This part closes the rear of a truck gearbox's case and holds three bearings of 100 mm outside diameter, at (0,0), (138.1,-58.7) and (-138.1,58.7) in mm right and up from the output axis; their rear ends lie 54.2, 21.5 and 21.5 mm behind the joint's 0.5 mm gasket, the front faces of their snap rings 6 mm ahead of those ends, and the outer two push with up to 46 kN; the middle one is a pair of taper bearings, 56 mm long together, with oil holes between them. The case's flange has corners at (-248,168), (-248,-92), (-120,-160), (0,-180), (254,-176), (254,90) and (190,168), M10 threads at (-226,147), (-236,-40), (-190,-108), (-95,-153), (0,-169), (110,-167), (230,-152), (243,30), (196,140), (30,155) and (-75,155), and 10 mm dowels at (-230,-72) and (236,-124). Behind it go M10 screws for a cover (six on 144 mm, from 7°), two caps (94 mm squares turned -23°) and a bracket (-45,122), (-10,122), and an air cylinder at (106.1,106.1) with a 36 mm nose and four M8 on 88 mm, from 45°; splash must oil the middle bearing's centre; 1,500 yearly.

The snap rings set the thicknesses. The plate is 15.5 mm, and a 172 mm boss reaches 48.2 mm round the longer middle bearing. At 46 kN, an outer bearing presses on its bore with 46,000 / (100 × 15.5) = 30 MPa, which cast iron carries easily.

It is sand cast, faced on both sides and painted. The three bores and the dowel holes are cut in one set-up, because they hold the gears' centres. The dowel holes are 10.05 mm and locate the plate; the 11 mm screw holes only clamp it.

The middle bearing sits deep in its boss, where no splash would reach its centre. A trough above the bore, 40 mm across and 8 mm deep, catches oil. A channel 12 mm wide leads it 30 mm along the bore, just past the bearing's middle at 26 mm.

A 38 mm hole clears the cylinder's nose.

CAD program (OpenSCAD, mm):

```openscad
// Rear plate.

$fn = 96;
EPS = 0.01;

function polar(radius, angle) = radius * [cos(angle), sin(angle)];

function ring_of(radius, count, start = 0) =
    [for (k = [0 : count - 1]) polar(radius, start + k * 360 / count)];

function grid(us, vs) = [for (u = us, v = vs) [u, v]];

GASKET = 0.5;
STOCK = 3;
PITCH_10 = 1.5;
CLEAR_10 = 11;
MODULE = 5;
CENTRES = 150;
REVERSE = [33, 17];
IDLER = 27;
COUNTER_ANGLE = 20;  // of the gearbox's front countershafts, which this plate does not carry: the right one lies above the main axis, the left one below
AUX_ANGLE = COUNTER_ANGLE - 2 * asin(MODULE * (REVERSE[1] + IDLER) / 4 / CENTRES);  // idlers and auxiliary countershafts
AUXES = ring_of(CENTRES, 2, AUX_ANGLE);
AXIS = [0, 0];
LOW_X = [605, 655];
END_PLAY = 0.2;
BORE = 100;
TAPER = 56;
SNAP = [3.5, 6];
REAR_X = 660;
TOP = 168;
REAR_OUTLINE = [  // corners as (y, z, radius)
    [-248, TOP, 30],
    [-248, -92, 30],
    [-120, -160, 60],
    [0, -180],
    [254, -176, 30],
    [254, 90, 60],
    [190, TOP, 40],
];
REAR_SCREWS = [
    [-226, 147], [-236, -40], [-190, -108], [-95, -153], [0, -169], [110, -167],
    [230, -152], [243, 30], [196, 140], [30, 155], [-75, 155],
];
DOWELS = [[-230, -72], [236, -124]];  // in the flange's wide lower corners
DOWEL_SLIP = 10.05;
PLATE_X = [REAR_X + GASKET, 676];
BOSS_D = 172;
TAPER_X = LOW_X[1] + END_PLAY + 3.5;
BOSS_X = TAPER_X + TAPER - SNAP[1];
// place, width, depth: they catch the splash and lead it between the taper bearings
TROUGH = [[0, 76], 40, 8];
OIL_CHANNEL = [[0, 56], 12, 30];
REAR_COVER_SCREWS = ring_of(72, 6, AUX_ANGLE + 30);
CAP_SCREWS = grid([-47, 47], [-47, 47]);
CYLINDER_AT = polar(CENTRES, 45);
CYLINDER_SCREWS = ring_of(44, 4, 45);
REGULATOR_SCREWS = grid([-45, -10], [122]);

function xy(corner) = [corner[0], corner[1]];
function unit(v) = v / norm(v);

// A convex counterclockwise polygon whose corners (u, v, radius) are rounded.
function outline(corners, steps = 32) =
    let (n = len(corners))
    [
        for (i = [0 : n - 1])
            let (
                p = xy(corners[i]),
                a = unit(xy(corners[(i + n - 1) % n]) - p),
                b = unit(xy(corners[(i + 1) % n]) - p)
            )
            if (len(corners[i]) == 2) p
            else
                let (
                    radius = corners[i][2],
                    centre = p + (a + b) * radius / cross(b, a),
                    start = atan2(a[0], -a[1]),
                    turn = acos(-a * b)
                )
                for (k = [0 : steps]) centre + polar(radius, start + turn * k / steps)
    ];

// Holes to sink into the face at height z.
module bore(z, spots, d, depth) {
    for (spot = spots)
        translate([spot[0], spot[1], z - depth])
            cylinder(d = d, h = depth + EPS);
}

function shifted(spots, middle, turn = 0) =
    [for (s = spots) middle + polar(norm(s), atan2(s[1], s[0]) + turn)];

CAP_SPOTS = [for (middle = AUXES) each shifted(CAP_SCREWS, middle, AUX_ANGLE)];
PLATE = PLATE_X[1] - PLATE_X[0];
BOSS = BOSS_X - PLATE_X[0];
DRAFT = tan(1.5);

// drafted casting, machined flat on both sides
module casting() {
    hull()
        for (z = [0, PLATE - EPS])
            translate([0, 0, z])
                linear_extrude(height = EPS)
                    offset(delta = -(STOCK + z) * DRAFT)
                        polygon(outline(REAR_OUTLINE));
}

// drafted boss on its raised collar
collar = BOSS_D / 2 + 2;
module boss() {
    rotate_extrude($fn = 192)
        polygon([
            [0, PLATE - EPS],
            [collar, PLATE - EPS],
            [collar, PLATE + STOCK],
            [BOSS_D / 2 + (BOSS - PLATE) * DRAFT, PLATE + STOCK],
            [BOSS_D / 2 + STOCK * DRAFT, BOSS],
            [0, BOSS],
        ]);
}

// oil trough and channel
channel_length = 2 * (OIL_CHANNEL[0][1] - BORE / 2) + OIL_CHANNEL[1];
module oil_ways() {
    translate([TROUGH[0][0], TROUGH[0][1], -EPS])
        cylinder(d = TROUGH[1], h = TROUGH[2] + EPS);
    translate([0, BORE / 2, -EPS])
        linear_extrude(height = OIL_CHANNEL[2] + EPS)
            hull()
                for (side = [-1, 1])
                    translate([0, side * (channel_length - OIL_CHANNEL[1]) / 2])
                        circle(d = OIL_CHANNEL[1]);
}

difference() {
    union() {
        casting();
        boss();
    }

    // bearing bores, oil trough and channel
    bore(BOSS, concat([AXIS], AUXES), BORE, BOSS + EPS, $fn = 192);
    oil_ways();

    // tapped holes for the rear cover
    bore(BOSS, REAR_COVER_SCREWS, 10, 18);
    bore(BOSS, REAR_COVER_SCREWS, 10 - PITCH_10, 18 + 2 * PITCH_10);

    // through holes
    bore(PLATE, REAR_SCREWS, CLEAR_10, PLATE + EPS);
    bore(PLATE, DOWELS, DOWEL_SLIP, PLATE + EPS);
    bore(PLATE, concat(CAP_SPOTS, REGULATOR_SCREWS), 10, PLATE + EPS);
    bore(PLATE, shifted(CYLINDER_SCREWS, CYLINDER_AT), 8, PLATE + EPS);
    bore(PLATE, [CYLINDER_AT], 38, PLATE + EPS);
}
```
